A robot's elbow joins the upper arm's swing joint to the forearm's roll joint and carries four motors. Datum: the swing axis is y; x runs along the forearm, z up.
- Swing reducer: face y = 97, pilot 200, 16 × M10 on 222 mm.
- Roll reducer: face x = 160, axis at y = 0, z = 170; pilot 150, 12 × M8 on 174.
- Swing motor: face y = −20 at x = −108, z = 0; pilot 110, 4 × M8 on 145.
- Three motors on x = 40, at (y, z) = (−76, 234), (−93, 136), (25, 218); pilot 80, 4 × M6 on 100.
- Gears up to 172 mm on the swing axis and 132 mm on the roll axis run in separate grease.
- An end bearing, 21 × 5 mm, sits on the roll axis at x = 56 to 61.
- A 42 mm cable tube enters along y.
- Two covers over the motors: rims on x = 42 and y = −18, 4 × M6 each.
- Hose holder: face z = 294, centred on x = 88, y = −12; 4 × M8 in a 36 mm square. A hose clip and two earth leads take one M5 each.
- Static moment 1.6 kN m; a stop hits with 43 kN at radius 157, y = 101, from either side, 35° above x.
- Splashes; 50 a year.

Two joints at right angles and two gear trains depend on this part, so I make it one casting and machine every pilot in it. Ductile iron is stiff and takes the stop's blow without cracking as grey iron might. Fifty a year suits sand casting with a package of cores.

A barrel 244 mm across holds the swing reducer and its gears. A gearbox with 9 mm walls stands on it for the roll axis. The two chambers have no opening between them, which keeps the greases apart. The hose holder's four M8 holes are blind, and 18.2 mm deep with the drill's point. With a plain 9 mm wall the roof would be only 13 mm thick under their pad, and they would open into the roll gears' grease. So I thicken it there to 24 mm, inward, which leaves over 5 mm under the holes and stays clear of the gears. A 14 mm back plate carries the swing motor's side and runs into the gearbox floor, so no thin tongue of sand is left there.

The stop lug is 44 mm wide and cast onto the barrel. Machined faces have 3 mm of stock. The reducers' pilot bores open with a 30° lead-in, 2.5 mm deep, so that an O-ring enters uncut.

CAD program (CadQuery, mm):

```python
"""Elbow housing."""

import math
import cadquery as cq

ELBOW_UP = 170
STOCK = 3  # on the machined faces of castings
LEAD_IN = 0.5
SPOT_DEPTH = 1.5  # of the spot faces under the screws of cast covers
SEAL_LEAD, SEAL_ANGLE = 2.5, 30  # the lead-in of a bore that an O-ring enters; its mouth is wider than the ring
PITCH = {3: 0.5, 4: 0.7, 5: 0.8, 6: 1, 8: 1.25, 10: 1.5, 12: 1.75, 16: 2, 20: 2.5, 24: 3}
TAP_DRILL = {3: 2.5, 4: 3.3, 5: 4.2, 6: 5, 8: 6.8, 10: 8.5, 12: 10.2, 16: 14, 20: 17.5, 24: 21}
ON_AXIS = ((0, 0),)


class Seat:
    """A round machined face or bore, sunk from its plane; fit: H7; seal: an O-ring slides in."""

    def __init__(self, plane, d, depth=0, fit=False, seal=False):
        self.plane, self.d, self.depth, self.fit, self.seal = plane, d, depth, fit, seal


class Screws:
    """A pattern of socket screws; grip: from under the head to the tapped face."""

    def __init__(self, points, d, length, grip):
        self.points, self.d, self.length, self.grip = points, d, length, grip


class Gear:
    def __init__(self, module, teeth):
        self.module, self.teeth = module, teeth


PORT_THREAD, PORT_BOSS = 8, 26
ZERO_HOLE = (5, 6)  # one on each side of every axis: a forked gauge enters both only at the axis's zero
GASKET_GAP = 3


def cos(angle):
    return math.cos(math.radians(angle))


def sin(angle):
    return math.sin(math.radians(angle))


def facing(way, x=0, y=0, z=0):
    """A plane at a point that looks along "+x", "-y" and so on. Its own x is X, or Y if it looks along x."""
    normal = tuple((1 if way[0] == "+" else -1) * (way[1] == axis) for axis in "xyz")
    return cq.Plane((x, y, z), (0, 1, 0) if way[1] == "x" else (1, 0, 0), normal)


def flipped(plane):
    return cq.Plane(plane.origin, plane.xDir, -plane.zDir)


def circle_of(count, pcd):
    start = 180 / count
    return tuple((pcd / 2 * cos(start + 360 * k / count), pcd / 2 * sin(start + 360 * k / count)) for k in range(count))


def grid_of(xs, ys):
    return tuple((x, y) for x in xs for y in ys)


def both(size):
    return (-size, size)


def block(xs, ys, zs):
    corner = cq.Workplane("XY", origin=(xs[0], ys[0], zs[0]))
    return corner.box(xs[1] - xs[0], ys[1] - ys[0], zs[1] - zs[0], centered=False)


def rounds(plane, d, z0, z1, points=ON_AXIS):
    return cq.Workplane(plane).workplane(offset=z0).pushPoints(points).circle(d / 2).extrude(z1 - z0)


def pad(plane, side, radius, z0, z1):
    """A square block with rounded corners."""
    square = cq.Sketch().rect(side, side).vertices().fillet(radius)
    return cq.Workplane(plane).workplane(offset=z0).placeSketch(square).extrude(z1 - z0)


def outline(corners):
    """A sketch through corners (x, y) or (x, y, radius)."""
    sketch = cq.Sketch().polygon([c[:2] for c in (*corners, corners[0])])
    for x, y, *radius in corners:
        if radius:
            corner = cq.selectors.NearestToPointSelector((x, y, 0))
            sketch = sketch.reset().vertices(corner).fillet(radius[0])
    return sketch.reset()


def spun(corners, plane=facing("+z")):
    """The solid that corners (r, z) sweep about the plane's normal."""
    section = cq.Plane(plane.origin, plane.xDir, -plane.yDir)
    return cq.Workplane(section).placeSketch(outline(corners)).revolve(360, (0, 0, 0), (0, 1, 0))


def drilled(plane, points, d, depth, above=0):
    """Blind holes that end in the drill's point."""
    hole = spun([(0, above), (0, -depth - d / 2 * math.tan(math.radians(20))), (d / 2, -depth), (d / 2, above)]).val()
    return cq.Workplane(plane).pushPoints(points).eachpoint(lambda loc: hole.moved(loc), True)


def thread_depth(screws):
    return math.ceil(screws.length - screws.grip + 2 * PITCH[screws.d])


def tapped(body, plane, screws):
    """The tapped holes of a pattern, from the face that the plane lies on."""
    depth = thread_depth(screws)
    body = body.cut(rounds(plane, screws.d, -depth, 0, screws.points))
    return body.cut(drilled(plane, screws.points, TAP_DRILL[screws.d], math.ceil(depth + 2.5 * PITCH[screws.d])))


def machined(body, *seats):
    for seat in seats:
        body = body.cut(rounds(seat.plane, seat.d, -seat.depth, STOCK + 1))
        if seat.fit:
            deep, wide = (SEAL_LEAD, SEAL_LEAD * math.tan(math.radians(SEAL_ANGLE))) if seat.seal else (LEAD_IN, LEAD_IN)
            body = body.cut(spun([(0, 0), (0, -deep), (seat.d / 2, -deep), (seat.d / 2 + wide, 0)], seat.plane))
    return body


def behind(plane, body):
    return body.cut(cq.Workplane(plane).rect(9000, 9000).extrude(9000))


def faceted(facets, inset=0, radius=0):
    """The convex body behind facets (normal, point), each moved in by inset, with its edges rounded."""
    body = cq.Workplane("XY").box(3000, 3000, 3000)
    for normal, point in facets:
        origin = cq.Vector(*point) - cq.Vector(*normal).normalized() * (inset + radius)
        body = behind(cq.Plane(origin, None, normal), body)
    if not radius:
        return body
    skin = body.solids().val().shell([], radius)
    outside = max(skin.Shells(), key=lambda shell: shell.Area())
    return cq.Workplane(obj=cq.Solid.makeSolid(outside))


class Motor:
    def __init__(self, side, pilot, screws):
        self.side, self.pilot, self.screws = side, pilot, screws


class Reducer:
    def __init__(self, d, pilot, rear, case_screws):
        self.d, self.pilot, self.rear, self.case_screws = d, pilot, rear, case_screws


BEARINGS = {6801: (12, 21, 5)}  # bore, outside, width
RANGE_3 = (-190, 80)
MEDIUM_MOTOR = Motor(130, 110, Screws(circle_of(4, 145), 8, 25, 13))
SMALL_MOTOR = Motor(90, 80, Screws(circle_of(4, 100), 6, 20, 9))
REDUCER_3 = Reducer(244, 200, 27, Screws(circle_of(16, 222), 10, 40, 18))
REDUCER_4 = Reducer(195, 150, 22, Screws(circle_of(12, 174), 8, 65, 49))
EARTH_WASHER = (5.3, 10, 1)
EARTH_SCREW = Screws(ON_AXIS, 5, 8, EARTH_WASHER[2])
LIP_T = 8
LIP_TOP = GASKET_GAP + LIP_T
COVER_SCREW = (6, 18, LIP_TOP - SPOT_DEPTH)


def motor_pad(plane, side, height):
    return pad(plane, side + 2, 0.12 * side, STOCK, -height)


def motor_seat(body, plane, side, screws):
    return tapped(body.cut(pad(plane, side + 3, 0.12 * side, 0, STOCK)), plane, screws)


ELBOW_FACE = 97
NOSE_3_W = 44
NOSE_3_RADII = (128, 176)
NOSE_3_Y = (57, 113)
NOSE_3_ANGLE = 90 + sum(RANGE_3) / 2
TUBE_3_D = 42
ELBOW_WALL, GEARBOX_X, WRIST_MOTOR_FACE, REDUCER_4_FACE = 9, (42, 140), 40, 160
GEARBOX_FLOOR, GEARBOX_TOP, GEARBOX_Y = 80, 290, (-182, 80)
BACK_PLATE_Y, MOTOR_3_FACE = (-18, -4), -20
BACK_PLATE_WEB = (80, 130)  # between these x the back plate runs on into the gearbox's floor
GEARBOX_FACETS = [
    ((0, 0, 1), (0, 0, GEARBOX_TOP)),
    ((0, 0, -1), (0, 0, GEARBOX_FLOOR)),
    ((0, -1, 0), (0, GEARBOX_Y[0], 0)),
    ((0, 1, 0), (0, GEARBOX_Y[1], 0)),
    ((0, -1, 0.75), (0, GEARBOX_Y[0], 242)),
    ((0, 0.7, 1), (0, 52, GEARBOX_TOP)),
    ((1, 0, 0), (GEARBOX_X[1], 0, 0)),
    ((1, -0.9, 0), (GEARBOX_X[1], -140, 0)),
    ((0.7, 0, 1), (GEARBOX_X[1], 0, 281)),
]
WRIST_COVER_SEAT = facing("-x", GEARBOX_X[0])
WRIST_COVER_SCREWS = Screws([(-190, -172), (-190, -228), (88, -218), (88, -256)], *COVER_SCREW)
SIDE_COVER_FACE = -250
SIDE_COVER_FACETS = [
    ((0, -1, 0), (0, SIDE_COVER_FACE, 0)),
    ((-0.97, -0.03, -0.25), (-203, SIDE_COVER_FACE, 50)),
    ((-0.6, -0.03, -0.8), (-180, SIDE_COVER_FACE, -56)),
    ((0, -0.03, -1), (0, SIDE_COVER_FACE, -84)),
    ((0.4, -0.03, -0.92), (84, SIDE_COVER_FACE, -72)),
    ((1, -0.03, 0), (122, SIDE_COVER_FACE, 0)),
    ((-0.66, -0.1, 0.75), (-200, SIDE_COVER_FACE, 62)),
    ((0.55, -0.8, 0.22), (84, SIDE_COVER_FACE, -55)),
    ((0.3, -0.8, 0.52), (40, SIDE_COVER_FACE, 50)),
    ((0, -0.88, 0.47), (0, SIDE_COVER_FACE, 106)),
    ((0, 1, 0), (0, 40, 0)),
]
SIDE_COVER_SEAT = facing("-y", y=BACK_PLATE_Y[0])
SIDE_COVER_SCREWS = Screws([(-208, -2), (-130, -101), (5, -101), (139, -15)], *COVER_SCREW)
EAR_D = 24
AXIS_3, AXIS_4 = facing("+y", y=ELBOW_FACE), facing("+x", REDUCER_4_FACE, 0, ELBOW_UP)
CENTRE_GEAR_3, PINION_3, CHAMBER_3_FLOOR, PINION_3_ROOM = Gear(2, 84), Gear(2, 24), 2, (92, 70)
TUBE_3_SEAL = (TUBE_3_D, 62, 7)
MOTOR_3_SEAT, MOTOR_3_SIDE = facing("-y", -CENTRE_GEAR_3.module * (CENTRE_GEAR_3.teeth + PINION_3.teeth) / 2, MOTOR_3_FACE), 120
GEAR_4, PINION_4, GEAR_6, PINION_6 = Gear(1.5, 86), Gear(1.5, 46), Gear(1.5, 48), Gear(1.5, 24)
WRIST_PINIONS = (PINION_4, PINION_4, PINION_6)
WRIST_GEARS, WRIST_MOTOR_ANGLES = (GEAR_4, GEAR_4, GEAR_6), (140, 200, 63)
WRIST_MOTOR_SEATS = [
    facing("-x", WRIST_MOTOR_FACE, apart * cos(angle), ELBOW_UP + apart * sin(angle))
    for gear, pinion, angle in zip(WRIST_GEARS, WRIST_PINIONS, WRIST_MOTOR_ANGLES)
    for apart in [gear.module * (gear.teeth + pinion.teeth) / 2]
]
ELBOW_EARTH = facing("-y", 70, BACK_PLATE_Y[0], -30)
HOLDER_PAD, HOLDER_PAD_SCREWS = facing("+z", 88, -12, GEARBOX_TOP + 4), Screws(grid_of(both(18), both(18)), 8, 16, 6)
ELBOW_PORTS = [cq.Plane((128 * cos(-20), 40, 128 * sin(-20)), (0, 1, 0), (cos(-20), 0, sin(-20))), facing("+z", 92, -90, GEARBOX_TOP + 3)]
ELBOW_BOND = cq.Plane((128 * cos(-60), 14, 128 * sin(-60)), (0, 1, 0), (cos(-60), 0, sin(-60)))
HOSE_CLIP_SEAT, HOSE_CLIP_SCREW = facing("-y", 88, GEARBOX_Y[0] - 14, 200), Screws(ON_AXIS, 5, 10, 2)
ELBOW_ZEROS = [facing("-x", -REDUCER_3.d / 2, 84), facing("+y", REDUCER_4_FACE - 10, REDUCER_4.d / 2, ELBOW_UP)]
REAR_WALL_X, END_PLAY = WRIST_MOTOR_FACE + 21, 0.5
REAR_SEAT_DEPTH = BEARINGS[6801][2] + END_PLAY
REAR_SEATS = {
    "seat of the rear bearing": Seat(facing("+x", REAR_WALL_X, 0, ELBOW_UP), BEARINGS[6801][1], REAR_SEAT_DEPTH, True),
    "room for its inner ring": Seat(facing("+x", REAR_WALL_X - REAR_SEAT_DEPTH, 0, ELBOW_UP), 17, 1.5),
}
ELBOW_SEATS = {
    "face for reducer 3": Seat(AXIS_3, REDUCER_3.d + 6),
    "pilot of reducer 3": Seat(AXIS_3, REDUCER_3.pilot, REDUCER_3.rear + 2, True, True),
    "seat of the tube seal": Seat(facing("+y", y=CHAMBER_3_FLOOR), *TUBE_3_SEAL[1:], True),
    "pilot of motor 3": Seat(MOTOR_3_SEAT, MEDIUM_MOTOR.pilot, 6, True),
    "face for reducer 4": Seat(AXIS_4, REDUCER_4.d + 8),
    "pilot of reducer 4": Seat(AXIS_4, REDUCER_4.pilot, 32, True, True),
    **{f"pilot of motor {k}": Seat(plane, SMALL_MOTOR.pilot, 23, True) for k, plane in enumerate(WRIST_MOTOR_SEATS, 4)},
}


def elbow_casting():
    barrel_radius = REDUCER_3.d / 2

    chamber = faceted(GEARBOX_FACETS + [((-1, 0, 0), (REAR_WALL_X - ELBOW_WALL, 0, 0))], ELBOW_WALL, 6)
    roof = outline([(-48, GEARBOX_TOP), (-40, GEARBOX_TOP - 20, 4), (16, GEARBOX_TOP - 20, 4), (24, GEARBOX_TOP)])
    chamber = (
        chamber
        .cut(cq.Workplane(facing("+x", 50)).placeSketch(roof).extrude(90))  # the roof is thicker under the hose holder's pad, so that its holes end in metal
        .cut(rounds(AXIS_3, REDUCER_3.d + 2, BACK_PLATE_Y[0] - ELBOW_FACE - 1, 10))
        .union(rounds(AXIS_4, REDUCER_4.pilot - 2 * STOCK, -50, 10))
    )

    elbow = (
        faceted(SIDE_COVER_FACETS, -1, 12)
        .intersect(block((-300, 300), BACK_PLATE_Y, (-300, GEARBOX_FLOOR - 2)))
        .union(block(BACK_PLATE_WEB, BACK_PLATE_Y, (GEARBOX_FLOOR - 5, GEARBOX_FLOOR + 5)))
        .union(rounds(SIDE_COVER_SEAT, EAR_D + 2, BACK_PLATE_Y[0] - BACK_PLATE_Y[1], 0, SIDE_COVER_SCREWS.points))
        .union(spun([(0, BACK_PLATE_Y[0]), (barrel_radius, BACK_PLATE_Y[0], 4), (barrel_radius, ELBOW_FACE + STOCK), (0, ELBOW_FACE + STOCK)], facing("+y")))
        .union(behind(WRIST_COVER_SEAT, faceted(GEARBOX_FACETS, radius=12)))
        .union(rounds(WRIST_COVER_SEAT, EAR_D, -20, 0, WRIST_COVER_SCREWS.points))
        .union(spun([(0, -45), (REDUCER_4.d / 2 - 8, -45), (REDUCER_4.d / 2 + 1, -30, 10), (REDUCER_4.d / 2, STOCK), (0, STOCK)], AXIS_4))
        .union(motor_pad(MOTOR_3_SEAT, MOTOR_3_SIDE, 25))
        .union(spun([(0, 0), (PINION_3_ROOM[0] / 2 + ELBOW_WALL, 0), (PINION_3_ROOM[0] / 2 + ELBOW_WALL, PINION_3_ROOM[1] + ELBOW_WALL, 14), (0, PINION_3_ROOM[1] + ELBOW_WALL)], flipped(MOTOR_3_SEAT)))
    )
    for (near, far), top in ((NOSE_3_RADII, NOSE_3_Y[1]), ((barrel_radius - 10, NOSE_3_RADII[0] + 10), ELBOW_FACE - 2)):
        nose = cq.Plane((0, top, 0), (cos(NOSE_3_ANGLE), 0, sin(NOSE_3_ANGLE)), (0, -1, 0))
        section = outline([(near, -NOSE_3_W / 2, 4), (far, -NOSE_3_W / 2, 4), (far, NOSE_3_W / 2, 4), (near, NOSE_3_W / 2, 4)])
        elbow = elbow.union(cq.Workplane(nose).placeSketch(section).extrude(top - NOSE_3_Y[0]))
    for plane in WRIST_MOTOR_SEATS:
        elbow = elbow.union(motor_pad(plane, SMALL_MOTOR.side - 2, 4))
    elbow = elbow.union(pad(HOLDER_PAD, 56, 8, STOCK, -10))
    for plane in (*ELBOW_PORTS, ELBOW_BOND):
        elbow = elbow.union(rounds(plane, PORT_BOSS, -10, 0))
    elbow = (
        elbow
        .union(rounds(HOSE_CLIP_SEAT, 18, -18, 0))
        .cut(chamber)
        .cut(spun([(0, -30), (TUBE_3_D / 2 + 2, -30), (TUBE_3_D / 2 + 2, CHAMBER_3_FLOOR), (106, CHAMBER_3_FLOOR, 10), (106, 56, 6), (97, 66, 4), (97, 110), (0, 110)], facing("+y")))  # grease chamber of axis 3
        .cut(spun([(0, -10), (PINION_3_ROOM[0] / 2, -10), (PINION_3_ROOM[0] / 2, PINION_3_ROOM[1], 6), (0, PINION_3_ROOM[1])], flipped(MOTOR_3_SEAT)))
    )
    for plane in WRIST_MOTOR_SEATS:
        elbow = elbow.cut(rounds(plane, SMALL_MOTOR.pilot - 2 * STOCK, -23, 10))
    return elbow


elbow = machined(elbow_casting(), *ELBOW_SEATS.values(), *REAR_SEATS.values())
elbow = motor_seat(elbow, MOTOR_3_SEAT, MOTOR_3_SIDE, MEDIUM_MOTOR.screws)
for plane in WRIST_MOTOR_SEATS:
    elbow = motor_seat(elbow, plane, SMALL_MOTOR.side, SMALL_MOTOR.screws)
elbow = elbow.cut(pad(HOLDER_PAD, 58, 8, 0, STOCK))
for plane, screws in (
    (HOLDER_PAD, HOLDER_PAD_SCREWS),
    (AXIS_3, REDUCER_3.case_screws),
    (AXIS_4, REDUCER_4.case_screws),
    (WRIST_COVER_SEAT, WRIST_COVER_SCREWS),
    (SIDE_COVER_SEAT, SIDE_COVER_SCREWS),
    (ELBOW_EARTH, EARTH_SCREW),
    (ELBOW_BOND, EARTH_SCREW),
    (HOSE_CLIP_SEAT, HOSE_CLIP_SCREW),
):
    elbow = tapped(elbow, plane, screws)
for plane in ELBOW_ZEROS:
    elbow = elbow.cut(drilled(plane, ON_AXIS, *ZERO_HOLE, above=1))
for plane in ELBOW_PORTS:
    elbow = elbow.cut(rounds(plane, PORT_THREAD, -24, 0))

result = elbow
```
